Sets twelve magnets in place on a rotor while their glue cures, and stays there. Datum: the rotor's axis and the middle of its length.

- Core: a steel cylinder 43.9 mm across.
- Magnets: arcs of 44 degrees, radius 22 to 25.5 mm, 25 mm long, in two rows of six at 60 degrees.
- The second row is turned by 10 degrees against the first. This angle cancels cogging, so it must not depend on the fitter's eye.
- The rows fill a length of 51 mm, which leaves 1 mm between them.
- A glass band is wound tightly over the magnets at radius 25.5 mm, and nothing may press against it from below.
- The part may not carry flux from magnet to magnet.
- Up to 5,250 rpm, hot; 1,500 a year.

The 1 mm between the rows and the 16 degree gaps between the magnets are the only free room, and the cage uses both. A ring 1 mm thick parts the rows. From each face six fingers, 10 mm long, reach into the gaps, and the two sets are turned 10 degrees apart. Pitch and stagger are thus fixed in the mould.

Each finger has 0.1 mm of play on each side at its foot, about a quarter of a degree at this radius; the draft makes it 0.19 mm at the tip. It is 1.95 mm high and ends at radius 24.05, clear of the band. The ring ends further in than the magnets, at 24.9: a tight band runs straight across each 16 degree gap and dips there to 25.5 x cos 8° = 25.25 mm, so a ring out to 25.3 would press on it from below by 0.05 mm. The ring's outside of 49.8 mm (CAGE_D) leaves 0.35 mm under the band, and 0.25 mm even with the ring 0.1 mm off centre on the core. The ring's bore of 44.1 mm slides over the core.

Glass-filled nylon carries no flux and keeps its shape when warm. The mould parts at the ring's face, and each half forms one row of fingers with 0.5 degree of draft, so it needs no slides.

CAD program (CadQuery, mm):

```python
"""Magnet cage. A ring between the rows, with six fingers on each side, which set the magnets' pitch and the rows' stagger.

z runs along the rotor's axis from one face of the ring; the middle of the rotor's length lies at z = 0.5.
"""

import math
import cadquery as cq

SLOTS = 18
SLOT_PITCH = 360 / SLOTS
MAGNET_BORE = 44
BOND_LINE = 0.05
POLES = 6
MAGNET_ARC = 44
CAGE_T, CAGE_D, FINGER_L, FINGER_H, FINGER_PLAY, CAGE_DRAFT = 1, 49.8, 10, 2, 0.1, 0.5  # the cage between the rows; its ring stays clear of the band, which dips to radius 25.25 over the gaps
STAGGER = SLOT_PITCH / 2


def slope(angle):
    return math.tan(math.radians(angle))


def finger_angle(row):
    """The middle of the first gap between the magnets of a row."""
    return row * STAGGER + (MAGNET_ARC + 360 / POLES) / 2


bore, lean = MAGNET_BORE / 2 + BOND_LINE, slope((360 / POLES - MAGNET_ARC) / 2)
side = [(x, x * lean - FINGER_PLAY) for x in (bore + BOND_LINE, bore + FINGER_H)]
cage = cq.Workplane("XY").circle(CAGE_D / 2).circle(bore).extrude(CAGE_T)
finger = (
    cq.Workplane("XY")
    .polyline([(x, -y) for x, y in side] + side[::-1])
    .close()
    .extrude(FINGER_L, taper=CAGE_DRAFT)
)
for row, first in enumerate((finger.mirror("XY"), finger.translate((0, 0, CAGE_T)))):
    for i in range(POLES):
        cage = cage.union(first.rotate((0, 0, 0), (0, 0, 1), finger_angle(row) + i * 360 / POLES))

result = cage
```
